This cap closes one side of a robot's camera head and carries one end of the tilting shaft. The datum is the head's side face; angles run counter-clockwise seen from inside, from one fixing screw.

- Head: 92 mm bore, 16 mm deep; six M4 on a 103 mm circle.
- Bearing 30 x 42 x 7, from 9 to 16 mm inboard, pushed outward by the shaft; 240 N radial.
- Shaft seal 40 x 52 x 7 outside the bearing.
- A disc turns with the shaft 7 mm outboard. From it an M4 screw head, 7 mm across and 4 mm high, points inward at 33 mm radius. It must stop 63° either side of -60°, at up to 10 N m.
- Two limit switches inside: M3 at 36 mm radius, 46° and 194°.
- Rain.
- 100 a year.

Bearing, seal and spigot must share one axis, so this is a turned part, from 6061 tube. The bearing goes in from the inner face against a shoulder with a 38 mm bore, which takes the outward push. The seal sits 7 mm deep in the outer face. A 2 mm O-ring in the spigot keeps rain out of the joint.

The flange is 112 mm across and 6 mm thick with countersunk screws, so the disc passes 1 mm away.

The stop needs no part of its own. An arc slot, 8 mm wide and 5 mm deep, is milled into the outer face, and the screw head runs 3 mm deep in it. Its centre line spans 124.3°; the head's 1 mm of play makes that 126°. At 10 N m the head presses with 10 / 0.033 = 303 N on about 21 mm², or 14 MPa. The switches' M3 threads are blind, 7 mm deep from the inner face.

The model, in CadQuery:

```python
"""Idle cap."""

import math
import cadquery as cq

TILT_DOWN, TILT_UP, TILT_OVERRUN, HALL_REACH = -30, 90, 3, 13  # a Hall switch sees the magnet so many degrees ahead
PAD_Y = 84
CAP_FLANGE_D = 112
CAP_FLANGE_T = 6
CAP_PILOT = 92
CAP_INNER_Y = 68
STOP_R = 33
STOP_SLOT_DEPTH = 5
BEARINGS = {"6813": (65, 85, 10), "6003": (17, 35, 10), "6806": (30, 42, 7), "698": (8, 19, 6)}
SEAT_PRESS = 0.02
TILT_SEAL = (40, 52, 7)
RING_GROOVE = (1.6, 2.7)
PITCH = {2.5: 0.45, 3: 0.5, 4: 0.7, 5: 0.8, 6: 1, 6.35: 1.27, 8: 1.25, 12: 1.5, 16: 1.5, 24: 1.5}
CLEAR = {2.5: 2.9, 3: 3.4, 4: 4.5, 5: 5.5, 6: 6.6, 6.35: 7, 8: 9}
HEAD_D = {2.5: 4.5, 3: 5.5, 4: 7, 5: 8.5, 6: 10, 6.35: 9.5, 8: 13}
SIDES = (1, -1)


def polar(r, degrees):
    return r * math.cos(math.radians(degrees)), r * math.sin(math.radians(degrees))


def bearing_seat(size):
    """Diameter and width of a bearing's seat."""
    return BEARINGS[size][1] - SEAT_PRESS, BEARINGS[size][2]


def arc_slot(r, start, end, width, plane):
    """A round-ended slot along an arc, drawn on a workplane."""
    middle, inner, outer = (start + end) / 2, r - width / 2, r + width / 2
    return (
        plane.moveTo(*polar(outer, start))
        .threePointArc(polar(outer, middle), polar(outer, end))
        .tangentArcPoint(polar(inner, end), relative=False)
        .threePointArc(polar(inner, middle), polar(inner, start))
        .tangentArcPoint(polar(outer, start), relative=False)
        .close()
    )


STOP_SLOT_ANGLE = (TILT_DOWN + TILT_UP) / 2 - 90
CAP_DEPTH = PAD_Y + CAP_FLANGE_T - CAP_INNER_Y
FLANGE_CIRCLE = 103
CAP_RING_Z = -11
LIMIT_ANGLES = [STOP_SLOT_ANGLE + 180 + side * ((TILT_UP - TILT_DOWN) / 2 + 1 + HALL_REACH) for side in SIDES]
LIMIT_R = 36


def tilt_cap():
    """z = 0 is the inner face, 16 mm inboard of the head's side face; z points inboard. The arc slot in the outer face stops the screw head on the disc."""
    (seat, width), pad, pilot = bearing_seat("6806"), CAP_INNER_Y - PAD_Y, (CAP_PILOT - 0.06) / 2
    groove_r, groove_w = CAP_PILOT / 2 - RING_GROOVE[0], RING_GROOVE[1]
    flange, seal = CAP_FLANGE_D / 2, TILT_SEAL[1] / 2
    profile = [
        (seat / 2, -0.4),
        (seat / 2 + 0.4, 0),
        (pilot - 0.8, 0),
        (pilot, -0.8),
        # the groove for a 2 mm O-ring
        (pilot, CAP_RING_Z + groove_w / 2),
        (groove_r, CAP_RING_Z + groove_w / 2),
        (groove_r, CAP_RING_Z - groove_w / 2),
        (pilot, CAP_RING_Z - groove_w / 2),
        (pilot, pad),
        (flange, pad),
        (flange, -CAP_DEPTH + 1),
        (flange - 1, -CAP_DEPTH),
        (seal + 0.4, -CAP_DEPTH),
        (seal, -CAP_DEPTH + 0.4),
        (seal, TILT_SEAL[2] - CAP_DEPTH),
        (seat / 2 - 2, TILT_SEAL[2] - CAP_DEPTH),
        (seat / 2 - 2, -width),
        (seat / 2, -width),
    ]
    sweep = TILT_UP - TILT_DOWN + 2 * TILT_OVERRUN - math.degrees(1 / STOP_R)
    slot = arc_slot(
        STOP_R,
        STOP_SLOT_ANGLE - sweep / 2,
        STOP_SLOT_ANGLE + sweep / 2,
        HEAD_D[4] + 1,
        cq.Workplane("XY", origin=(0, 0, -CAP_DEPTH)),
    ).extrude(STOP_SLOT_DEPTH)
    return (
        cq.Workplane("XZ")
        .polyline(profile)
        .close()
        .revolve(360, (0, 0), (0, 1))
        .faces("<Z")
        .workplane(origin=(0, 0, -CAP_DEPTH))
        .polarArray(FLANGE_CIRCLE / 2, 0, 360, 6)
        .cskHole(CLEAR[4], 2 * 1.12 * 4, 90)
        .cut(slot)
    )


# Blind threads, with the drilled hole that goes on beneath them.
result = (
    tilt_cap()
    .faces(">Z")
    .workplane(origin=(0, 0, 0))
    .pushPoints([polar(LIMIT_R, angle) for angle in LIMIT_ANGLES])
    .cboreHole(round(3 - PITCH[3], 1), 3, 7, 7 + math.ceil(3 * PITCH[3]))
)
```
